The flat flank of a hospital robot, between its two light strips: please design one panel that serves both sides. That is 1,000 a year.

Coordinates: x outward from the robot's centreline, y along it from the middle, z from the ground. The outer face is at x = 316, between y = ±234, from z = 27 to the shoulder cover's rim at 203. That rim is 3 thick, flush outside and open behind. Just below it the steel top plate's edge stands at x = 310, from z = 193 to 196 and as far as y = ±213. The steel floor's underside is at z = 30, with M4 threads at x = 297, y = ±165. A light strip is screwed on behind each end, at y = ±225, z = 92 and 186; its flange seats at x = 305.

A drive wheel, 160 across, turns right behind: tyre to x = 305, hub cap, 36 across, to 306, centred at z = 80 and y = ±35 depending on the side, and moving 10 mm up and down.

Trolleys and shoes will hit it. It is wiped daily, and owners replace it when it's scarred.

One panel for both sides means that it must be symmetrical end to end, so everything on it is mirrored about its middle. It is moulded PC-ABS, 3 mm thick, drawn straight across.

Few screws make a cheap repair. Along the top a 2 mm tongue reaches up behind the shoulder's rim, with 0.4 mm of play, and keeps the whole edge from coming out. The tongue doesn't keep it from going in: by itself it would let a knock move the edge 3 mm, until the wall meets the top plate. So a long rib faces that plate's edge at z = 194.5, 1.8 mm thick and 2 mm high, from y = -200 to 200; it stops the panel's edge after 1 mm. At the foot two tabs, 32 wide, reach in under the floor and take one M4 screw each from below. Their holes are drilled after moulding, as they lie across the mould's draw.

A flat panel 468 long would drum and bow, so it has ribs behind. They are only 4 mm high: their tips end at x = 309, which leaves 3 mm to the hub cap. At 1.8 mm they are thinner than the wall, to keep sink marks off the face. The 3 mm hold only while nothing presses on the panel: its foot is held at the two tabs alone, 330 apart, so a shoe between them bows the wall that far with only 10 to 20 N. The lower rib, at z = 60, then rubs on the turning cap if the wheel is more than 2 mm down, and 1 mm further in it rubs on the tyre's side at any height. This scuffs rib and tyre but does not stop the wheel: 200 N on the tyre, at a friction of 0.5 and 80 mm from the axle, brakes it with 8 N m, and its drive gives 23.

Four bosses at the ends, 6.5 mm across with 2.3 mm pilot holes, take the lights' thread-forming screws. A faint crease runs along the face just above bumper height.

The part in FreeCAD (millimetres):

```python
"""Side panel. The left one; turned about, it is the right one."""

import math
import FreeCAD as App
import Part
from FreeCAD import Vector

HALF_W = 316
STRAIGHT = 234
SILL_Z = 27
BUMPER_Z1 = 74
SEAM_Z = 203
WALL, GAP, DRAFT = 3, 0.4, 1
COVE = WALL / 2
TONGUE = [(WALL + GAP, SEAM_Z - GAP, 0.6), (WALL + GAP, SEAM_Z + 2), (5.4, SEAM_Z + 2), (5.4, SEAM_Z - 2), (WALL, SEAM_Z - 4, COVE)]  # caught by the shoulder's rim
SIDE_TAB_Y, SIDE_SCREW_X = 165, 297
STRIP_SCREW_Y = 225
STRIP_SCREW_Z = (92, 186)
STRIP_SEAT_X = 305
CLEAR = {3: 3.4, 4: 4.5, 5: 5.5, 6: 6.6, 8: 9}  # clearance holes, ISO 273
PILOT = {2.9: 2.3, 4.2: 3.3}  # cored holes for thread-forming screws
SIDES = (1, -1)


def rounded_polygon(points):
    """A face through (x, z) or (x, z, corner radius)."""
    corners = [Vector(p[0], 0, p[1]) for p in points]
    path = []
    for i, p in enumerate(points):
        at = corners[i]
        if len(p) > 2 and p[2]:
            back = (corners[i - 1] - at).normalize()
            on = (corners[(i + 1) % len(corners)] - at).normalize()
            half = back.getAngle(on) / 2
            reach = p[2] / math.tan(half)
            middle = at + (back + on).normalize() * (p[2] / math.sin(half) - p[2])
            path.append((at + back * reach, middle, at + on * reach))
        else:
            path.append((at,))
    edges = []
    for last, corner in zip([path[-1], *path[:-1]], path):
        edges.append(Part.LineSegment(last[-1], corner[0]).toShape())
        if len(corner) == 3:
            edges.append(Part.Arc(*corner).toShape())
    return Part.Face(Part.Wire(edges))


def peg(at, way, d, length, draft=DRAFT):
    """A round boss or cored hole of diameter d at its free end, which widens along way."""
    far = d + 2 * length * math.tan(math.radians(draft))
    if draft:
        return Part.makeCone(d / 2, far / 2, length, Vector(*at), Vector(*way))
    return Part.makeCylinder(d / 2, length, Vector(*at), Vector(*way))


def web(a, b, x_root, x_tip, root=2.0, draft=DRAFT):
    """A drafted rib from a to b, both (y, z)."""
    way = Vector(0, b[0] - a[0], b[1] - a[1])
    length = way.Length
    way.normalize()
    across = Vector(1, 0, 0).cross(way)
    less = 2 * abs(x_root - x_tip) * math.tan(math.radians(draft))
    wires = []
    for x, l, w in ((x_root, length, root), (x_tip, length - less, root - less)):
        middle = Vector(x, (a[0] + b[0]) / 2, (a[1] + b[1]) / 2)
        u, v = way * (l / 2), across * (w / 2)
        wires.append(Part.makePolygon([middle - u - v, middle + u - v, middle + u + v, middle - u + v, middle - u - v]))
    return Part.makeLoft(wires, True, True)


drilled = True

section = [(WALL, SILL_Z), (0, SILL_Z, 1.5), (0, BUMPER_Z1 - 0.5), (0.4, BUMPER_Z1 + 1), (0, BUMPER_Z1 + 2.5), (0, SEAM_Z - GAP), *TONGUE]
inner = HALF_W - WALL
profile = rounded_polygon([(HALF_W - i, *rest) for i, *rest in section])
panel = profile.translated(Vector(0, -STRAIGHT, 0)).extrude(Vector(0, 2 * STRAIGHT, 0))

for s in SIDES:  # tabs that are screwed under the floor
    y, z = s * SIDE_TAB_Y, SILL_Z + WALL / 2 + 0.05
    panel = panel.fuse(web((y - 16, z), (y + 16, z), inner + 0.3, SIDE_SCREW_X - 8 + 0.3, WALL + 0.1, 0.6))
    if drilled:
        panel = panel.cut(peg((SIDE_SCREW_X, y, SILL_Z), (0, 0, 1), CLEAR[4], WALL + 1, 0))

ribs = [((-215, z), (215, z)) for z in (60, 180)] + [((y, 60), (y, 180)) for y in (-210, -130, 130, 210)]
added = [web(a, b, inner + 0.2, inner - 4, 1.8) for a, b in ribs]
added.append(web((-200, 194.5), (200, 194.5), inner + 0.2, inner - 2, 1.8))  # meets the top plate's edge when the panel is knocked
seats = [(STRIP_SEAT_X, s * STRIP_SCREW_Y, z) for s in SIDES for z in STRIP_SCREW_Z]
added += [peg(at, (1, 0, 0), 6.5, inner + 0.2 - STRIP_SEAT_X) for at in seats]
panel = panel.multiFuse(added).removeSplitter()
for at in seats:
    panel = panel.cut(peg(at, (1, 0, 0), PILOT[2.9], inner - STRIP_SEAT_X, 0))

result = panel
Part.show(result)
```
